Two solar modules lie side by side with a gap between them. This part bridges the gap and presses both frames down when one central screw is tightened.

Heights are from the floor of the bonding plate below it, on the screw's axis:
- The plate is a trough, 18.9 mm wide inside, with 0.4 mm inner radii at the floor. Its flanges lie on the frames, with their tops at 2.8 mm, and leave the trough in bends of 0.8 mm outer radius. The part sits in the trough and must not turn.
- The frames' edges are 9.85 mm from the axis, their tops at 2.4 mm. They push back 13 mm from the axis.
- M6 screw, head 10 mm across and 6 mm high, on a washer 11 × 0.7 mm.
- Nothing, screw included, may stand over 12 mm above the frames or cover more than 15 mm of either.
- Screw pull: up to 5.6 kN.
- Outdoors, 25 years. Yearly need: 500,000.

Every feature but the screw hole can run straight through, so the cap is one extruded 6061-T6 section, sawn 40 mm long and drilled 6.6 mm.

A rib 18.5 mm wide and 2.8 mm deep sits in the trough with 0.2 mm of play a side and stops the cap from turning. The wings are flat below and reach 22 mm from the axis, so they cover about 12 mm of each frame. They taper from 5.5 to 2.3 mm, as the bending falls off towards the tip.

The head sits in a channel 15 mm wide and 3.3 mm deep and stands 9.3 mm above the frames. On the crest it would stand 12.6 mm above them. The floor left below is 5 mm thick. At the hole it sees 2.8 kN × 10.4 mm / 139 mm³ = 209 MPa, against a yield of 240.

Radii of 0.8 mm thicken the web between channel and wing to about 3.5 mm, and the lower one clears the plate's bend.

CAD program (build123d, mm):

```python
"""Cap."""

from build123d import *

CORNER_R = 0.4  # an extrusion die leaves no sharp corner
CAP_L, CAP_W = 40, 44
RIB_W, RIB_H = 18.5, 2.8
CHANNEL_W, FLOOR_T, CREST_W = 15, 5, 18
WEB_R = 0.8  # both sides of the web that carries a wing, rounded for the screw's preload
WING_ROOT, WING_TIP = 5.5, 2.3
CAP_HOLE = 6.6  # ISO 273 medium


def both_sides(half):
    """A symmetric outline from the corners (across, up, radius) of one half."""
    return half + [(-u, v, r) for u, v, r in reversed(half) if u]


CAP_SECTION = both_sides([
    (RIB_W / 2, 0, CORNER_R),
    (RIB_W / 2, RIB_H, WEB_R),
    (CAP_W / 2, RIB_H, CORNER_R),
    (CAP_W / 2, RIB_H + WING_TIP, CORNER_R),
    (CREST_W / 2, RIB_H + WING_ROOT, CORNER_R),
    (CHANNEL_W / 2, RIB_H + WING_ROOT, CORNER_R),
    (CHANNEL_W / 2, FLOOR_T, WEB_R),
])


def rounded(corners):
    """The face inside corners (across, up, radius)."""
    with BuildSketch() as outline:
        Polygon(*[(u, v) for u, v, _ in corners], align=None)
        for u, v, r in corners:
            if r:
                fillet(outline.vertices().sort_by_distance((u, v, 0))[0], r)
    return outline.sketch


with BuildPart() as cap:
    with BuildSketch(Plane.YZ):
        add(rounded(CAP_SECTION))
    extrude(amount=CAP_L / 2, both=True)
    Hole(CAP_HOLE / 2)

result = cap.part
```
